Datum: the wheel's axle in the rover's middle plane; x forward, y left, z up, in mm.
- Job: carries the front right wheel and its gearmotor under the body.
- Body plate: 3 thick, underside at z 67, edge at y −80; 3.4 holes at x −115 and −95, y −60.
- Gearmotor: lies inboard of the plane y −76 and slopes 30° up to the rear. Two M3 screws come outward through it, 20.5 up the slope from the axle and 17.5 apart.
- Motor cover: seats on the same plane, 31 wide, from 19.5 ahead of the axle to 59 up the slope.
- Wheel: inner side at y −87; its 9 mm boss reaches in to y −77.5.
- Cross brace: 7.5 square, end at y −76, M3 thread at x −67.5, z 43.2.
- Load: 40 N upward at y −98.5.
- The motor gets warm.
- 100 a year.

The motor's warmth decides for PETG. The leg is printed lying on its outer face, so the strands run from axle to body.

A 4 mm plate fills y −76 to −80 and leaves 7 mm to the wheel. An 11 mm hole clears the boss. The plate is solid round the axle, where the motor's screws enter heat-set inserts. Further up it is a lattice with 4.4 mm windows and 3.4 mm bars.

Rims 2.5 mm thick stand 11 mm inboard along both edges and run out at the motor cover. At the narrowest section, near the body, 40 N × 104 mm gives 4.2 N m. The rims are 13 mm apart there, so each takes 320 N on 37 mm², about 9 MPa. A 4 mm flange carries the two body bolts.

The part in CadQuery (millimetres):

```python
"""Front right leg."""

import math
import cadquery as cq

M3_CLEAR = 3.4
INSERT_D = 4
GAP = 0.3  # between the rims' ends and the motor cover
MOUTH = 0.3
PLATE_HALF_W = 80
UNDERSIDE = 97
WHEEL_R = 30
AXLE_X = 145
LEG_SLOPE = 30  # from the axle up the leg, above -x
LEG_TOP = (17, 45)  # x of the lower and the upper edge at the plate
LEG_BOLTS = (30, 50)
LEG_BOLT_Y = 60
LEG_T = 4
LEG_INNER = PLATE_HALF_W - LEG_T
LEG_END_R, LEG_END_AHEAD = 15.5, 4
FLANGE_T, FLANGE_MARGIN = 4, 5
RIM_T, RIM_H = 2.5, 11
LATTICE_PITCH, LATTICE_HOLE, LATTICE_MARGIN = 7.8, 4.4, 3.2
LATTICE_X = 77.5
LATTICE_Z = 73.2
LATTICE_TOP = 91
LATTICE_CLEAR = 27  # solid round the axle, where the motor is screwed on
HUB_HOLE = 11
COVER_L = 59
TT_HX = 20.5  # mounting holes behind the shaft's axis
TT_HY = 17.5  # spacing of the two mounting holes


def polar(r, angle, about=(0, 0)):
    return about[0] + r * math.cos(math.radians(angle)), about[1] + r * math.sin(math.radians(angle))


def side(y):
    """A side view's workplane at y; it extrudes toward -y."""
    return cq.Workplane("XZ", origin=(0, y, 0))


def tangent(point, centre, r, turn):
    """Where a line from the point touches the circle; turn picks one of the two."""
    towards = math.degrees(math.atan2(point[1] - centre[1], point[0] - centre[0]))
    return polar(r, towards + turn * math.degrees(math.acos(r / math.dist(point, centre))), centre)


def up_leg(along, across=0):
    """A point of the leg's side view, from its axle."""
    return polar(across, 90 - LEG_SLOPE, polar(along, 180 - LEG_SLOPE))


LEG_H = UNDERSIDE - WHEEL_R
BRACE_AT = (LATTICE_X - AXLE_X, LATTICE_Z - WHEEL_R)

# The origin is on the axle, in the rover's middle plane.
low, high = [(x - AXLE_X, LEG_H) for x in LEG_TOP]
nose = up_leg(-LEG_END_AHEAD)
bolts = [x - AXLE_X for x in LEG_BOLTS]
motor_holes = [up_leg(TT_HX, k * TT_HY / 2) for k in (-1, 1)]


def shape(margin=0):
    """The leg's side view, drawn in by the margin."""
    view = (
        side(-LEG_INNER)
        .moveTo(*low)
        .lineTo(*tangent(low, nose, LEG_END_R, 1))
        .threePointArc(polar(LEG_END_R, -LEG_SLOPE, nose), tangent(high, nose, LEG_END_R, -1))
        .lineTo(*high)
        .close()
    )
    return view.offset2D(-margin) if margin else view


def is_window(s):
    c = s.Center()
    return (
        s.Volume() > 2.5 * LEG_T
        and math.hypot(c.x, c.z) > LATTICE_CLEAR
        and c.z < LATTICE_TOP - WHEEL_R
        and math.dist((c.x, c.z), BRACE_AT) > 1
    )


windows = (
    side(-LEG_INNER)
    .center(*BRACE_AT)
    .rarray(LATTICE_PITCH, LATTICE_PITCH, 15, 11)
    .rect(LATTICE_HOLE, LATTICE_HOLE)
    .extrude(LEG_T)
    .intersect(shape(LATTICE_MARGIN).extrude(LEG_T))
    .solids()
    .filter(is_window)
)

# stiffeners along both edges, which run out at the motor cover
ray = polar(1, 180 - LEG_SLOPE)
top = high[0] * ray[0] + high[1] * ray[1]
run_out = (
    cq.Workplane(cq.Plane((0, -LEG_INNER, 0), (ray[0], 0, ray[1]), (-ray[1], 0, ray[0])))
    .polyline([(COVER_L + GAP, 0), (COVER_L + GAP, 1), (top, RIM_H), (top + 40, RIM_H), (top + 40, 0)])
    .close()
    .extrude(40, both=True)
)
rims = shape().extrude(-RIM_H).cut(shape(RIM_T).extrude(-RIM_H)).intersect(run_out)

# flange under the bottom plate
inboard = FLANGE_MARGIN - LEG_BOLT_Y
ends = (min(bolts) - FLANGE_MARGIN, max(bolts) + FLANGE_MARGIN)
flange = (
    cq.Workplane("XY", origin=(0, 0, LEG_H))
    .polyline([
        (low[0], -LEG_INNER),
        (high[0], -LEG_INNER),
        (ends[1], RIM_H - LEG_INNER),
        (ends[1], inboard),
        (ends[0], inboard),
        (low[0], RIM_H - LEG_INNER),
    ])
    .close()
    .pushPoints([(x, -LEG_BOLT_Y) for x in bolts])
    .circle(M3_CLEAR / 2)
    .extrude(-FLANGE_T)
)

leg = (
    shape()
    .extrude(LEG_T)
    .cut(windows)
    .pushPoints([(0, 0)])
    .circle(HUB_HOLE / 2)
    .cutBlind(LEG_T)
    .pushPoints(motor_holes)
    .circle(INSERT_D / 2)
    .cutBlind(LEG_T)
    .pushPoints([BRACE_AT])
    .circle(M3_CLEAR / 2)
    .cutBlind(LEG_T)
    .union(rims)
    .union(flange)
)

result = (
    leg.edges("%CIRCLE")
    .filter(lambda e: any(abs(e.radius() - d / 2) < 0.01 for d in (M3_CLEAR, HUB_HOLE)))
    .chamfer(MOUTH)
)
```
